Two motor leads cross a robot's wrist joint coiled loosely, like a clock spring. They need something to wind on as the head turns 130° each way, and a way from there into the hollow head.

The head ends in a round trunnion, 90 mm across. Measure from its end face, outward positive. Its bore is 76 mm for 16 mm of depth, then 70 mm. A fixed cover lies 37 mm outside the face, and the coil has room out to 79 mm radius.

The leads arrive 19 mm outside the face in a sleeve about 9 mm thick. They must be tied there, turn inward without meeting an edge, and pass a split rubber seal, 71.6 mm across when free and 7 mm thick, which has to sit firmly below the face. Forces are only those of the cables. 1,200 a year.

This is a short tube with a collar, turned from 6061-T6 tube.

Its foot is 76.15 mm across and 15 mm long, and is pressed into the trunnion's bore, so it needs no screws among the cables. The collar, 84 mm across, rests on the end face and rises 33 mm, 4 mm short of the fixed cover. The leads wind on it with 37 mm of radial room.

The bore is 70 mm, which squeezes the seal, and a lip of 66 mm at the bottom stops it from sliding on into the head.

A slot 40 mm wide, milled in from the rim, lets the leads turn inward. Two 6.6 mm holes, 48° round from the slot's middle and centred 19 mm above the face, take the tie. All edges are tumbled round, since the sleeve rubs on them at every turn.

The part in OpenSCAD (millimetres):

```openscad
// Cable drum, about its own z axis, which points outward; the trunnion's end face lies at z = 115.

$fn = 180;
eps = 0.01;

LEAD = 0.8;                             // lead-in chamfers

DRUM_BORE = 70;
DRUM_OUTER = [[76.15, 100, 115], [84, 115, 148]];       // diameter, low, high
DRUM_INNER = [[66, 100, 102], [DRUM_BORE, 102, 148]];   // on the head's trunnion
DRUM_EXIT = 42;                         // where the motor leads are tied to it: degrees
DRUM_LEVEL = 134;                       // height

WAY_OUT = [40, 44];                     // along x and y
WAY_OUT_Y = 38;
EYE = 6.6;
EYE_OFFSET = 7;


module half_section() {
    spigot = DRUM_OUTER[0];
    drum = DRUM_OUTER[1];
    lip = DRUM_INNER[0];
    bore = DRUM_INNER[1];

    polygon([
        // outside, upwards
        [spigot[0] / 2 - LEAD, spigot[1]],
        [spigot[0] / 2, spigot[1] + LEAD],
        [spigot[0] / 2, spigot[2]],
        [drum[0] / 2 - LEAD, drum[1]],
        [drum[0] / 2, drum[1] + LEAD],
        [drum[0] / 2, drum[2] - LEAD],
        [drum[0] / 2 - LEAD, drum[2]],
        // inside, downwards
        [bore[0] / 2 + LEAD, bore[2]],
        [bore[0] / 2, bore[2] - LEAD],
        [bore[0] / 2, bore[1]],
        [lip[0] / 2 + LEAD, lip[2]],
        [lip[0] / 2, lip[2] - LEAD],
        [lip[0] / 2, lip[1] + LEAD],
        [lip[0] / 2 + LEAD, lip[1]]
    ]);
}


// way out for the motor leads, open at the top
module way_out() {
    floor_z = DRUM_LEVEL - 14;
    translate([-WAY_OUT[0] / 2, WAY_OUT_Y - WAY_OUT[1] / 2, floor_z])
        cube([WAY_OUT[0], WAY_OUT[1], DRUM_OUTER[1][2] - floor_z + eps]);
}


// the eyes for the tie
module eyes() {
    rotate([0, 0, DRUM_EXIT])
        for (s = [1, -1])
            translate([DRUM_BORE / 2 - 2, 0, DRUM_LEVEL + s * EYE_OFFSET])
                rotate([0, 90, 0])
                    cylinder(d = EYE, h = 10);
}


difference() {
    rotate_extrude() half_section();
    way_out();
    eyes();
}
```
